- The fixed friction face of a spring-applied brake. A lined disc, 56 to 78 mm in diameter, is pressed on it with 348 N and puts 4.1 N m on it.
- Datum: the friction face, and the shaft's axis.
- It rests on three 8 mm posts, on an 89 mm circle at 0°, 120° and 240°, each with an M4 screw through it.
- The assembled brake is bolted in place through this plate's side: three M5 cap screws with 8.5 mm heads go in on the same circle at 60°, 170° and 300°.
- Two thin leads pass at 270°, 49.3 mm out. A 37.5 mm shaft turns inside.
- The winding's insulator begins 8.2 mm behind the friction face; screw heads must fit in that too.
- Surrounding wall 107 mm in diameter. Dry, with lining dust. 3,000 a year.

This plate needs a flat friction face and a way through for the bolts. It is laser-cut from S235, ground on both faces and phosphated.

- The bore is 54 mm, just inside the lining's 56, so the lining is supported over its whole width. It also leaves 8 mm round the shaft.
- Thickness is 3.8 mm. With 2.2 mm button heads that comes to 6 mm, and 2.2 mm remain to the winding's insulator.
- Three 4.5 mm holes take the M4 screws, which clamp the plate on its posts.
- Three notches of 10.5 mm, open at the 100 mm rim, let the M5 heads and their key pass once the brake is closed. They end 0.25 mm outside the lining.
- A 6 mm notch at 270° clears the leads.

CAD program (build123d, mm):

```python
"""Brake end plate. The friction face is at z = 3.8 and the screw heads bear on z = 0; angles run anticlockwise from +x, looking at the friction face."""

from math import cos, radians, sin
from build123d import *

CLEAR = {3: 3.4, 4: 4.5, 5: 5.5, 8: 9}
CONDUIT_R = 49.3
BRAKE_D = 100
BRAKE_PCD = 89
BRAKE_SLOT = 6
BRAKE_LEAD_ANGLE = 270
END_PLATE_T = 3.8
END_PLATE_BORE = 54
SCALLOP = 10.5


def polar(radius, angle):
    return radius * cos(radians(angle)), radius * sin(radians(angle))


BRAKE_ANGLES = (60, 170, 300)
GUIDE_ANGLES = (0, 120, 240)
GUIDE_HOLES = [polar(BRAKE_PCD / 2, a) for a in GUIDE_ANGLES]


def lobe(inner, outer, width, angle):
    """A round-ended lobe between two radii."""
    with BuildSketch() as sketch:
        with Locations(polar((inner + outer) / 2, angle)):
            SlotCenterToCenter(outer - inner, width, rotation=angle)
    return sketch.sketch


def notched(bore, notches):
    """A brake plate with round-ended notches (width, angle) in its rim, and one for the leads."""
    with BuildSketch() as sketch:
        Circle(BRAKE_D / 2)
        Circle(bore / 2, mode=Mode.SUBTRACT)
        add([lobe(BRAKE_PCD / 2, BRAKE_D, width, angle) for width, angle in notches], mode=Mode.SUBTRACT)
        add(lobe(CONDUIT_R, BRAKE_D, BRAKE_SLOT, BRAKE_LEAD_ANGLE), mode=Mode.SUBTRACT)
    return sketch.sketch


with BuildPart() as plate:
    extrude(notched(END_PLATE_BORE, [(SCALLOP, a) for a in BRAKE_ANGLES]), END_PLATE_T)
    with Locations(*GUIDE_HOLES):
        Hole(CLEAR[4] / 2)

result = plate.part
```
